800 lugs a year are needed for the upper links that keep a pallet truck's fork frame upright as it lifts. Two lugs hold the rear end of each link.

The datum is the front face of the fork frame's back plate, a 10 mm upright plate in S355. The pivot axis runs crosswise, 38 mm ahead of it. The drive frame's rear wall is 90 mm ahead, and the lugs must never come within 20 mm of it.

The link is 23 mm wide over its bush flanges and runs between the two lugs, whose inner faces are 25 mm apart. The pin is 20 mm and stands still in the lugs. The link swings from 17.5° above level to 17.5° below.

Each link carries up to 4 kN along its length, pushing or pulling, shared by its two lugs. All pivots of the frame have to line up after welding.

Each lug takes 2 kN, nearly at right angles to the back plate, so a short flat plate welded on edge is enough. It is laser-cut from 12 mm S355 to match the frame.

The pin bears on 20 × 12 mm: 2,000 / 240 = 8 MPa. The nose round the bore has a 22 mm radius, which leaves 12 mm of metal and ends 60 mm ahead of the back plate, 30 mm short of the rear wall.

From there the flanks spread to a 66 mm root, 36 mm below the axis and 30 mm above. With the link at its steepest, the cross force is 2 kN × 0.3 = 0.6 kN at 38 mm, which bends the root with under 3 MPa.

The 20 mm bore is reamed in line through each pair of lugs after welding, because heat would pull finished bores apart. Each pair is reamed from its own side of the frame, as the plates that take the lifting cylinder stand between the pairs. A jig with guide bushes on one common axis leads the reamer from both sides, so that the two pairs line up as well. Powder coat comes last, with the bores masked.

CAD program (CadQuery, mm):

```python
"""Link lug, drawn in the truck's place with the forks lowered: x runs rearward, y up from the floor, z through the plate.

The back plate's front face, the datum, is at x = 560, and the pivot axis at (522, 580).
"""

import math
import cadquery as cq

LUG_T = 12
HEEL = 570
BACK_T = 10
BACK_Y = HEEL - BACK_T
LINK_RISE = 480
SHAFT_AT = (522, 100)
LINK_REAR = (SHAFT_AT[0], SHAFT_AT[1] + LINK_RISE)
LUG_R = 22


def tangent_point(corner, side):
    """Where the line from a corner touches the lug's round end; side is 1 for the top, -1 for the bottom."""
    x, y = LINK_REAR
    angle = math.atan2(corner[1] - y, corner[0] - x) + side * math.acos(LUG_R / math.dist(corner, LINK_REAR))
    return x + LUG_R * math.cos(angle), y + LUG_R * math.sin(angle)


bottom = (BACK_Y, LINK_REAR[1] - 36)
top = (BACK_Y, LINK_REAR[1] + 30)

lug = (
    cq.Workplane("XY")
    .moveTo(*bottom)
    .lineTo(*top)
    .lineTo(*tangent_point(top, 1))
    .threePointArc((LINK_REAR[0] - LUG_R, LINK_REAR[1]), tangent_point(bottom, -1))
    .close()
    .moveTo(*LINK_REAR)
    .circle(20 / 2)
    .extrude(LUG_T)
)

result = lug
```
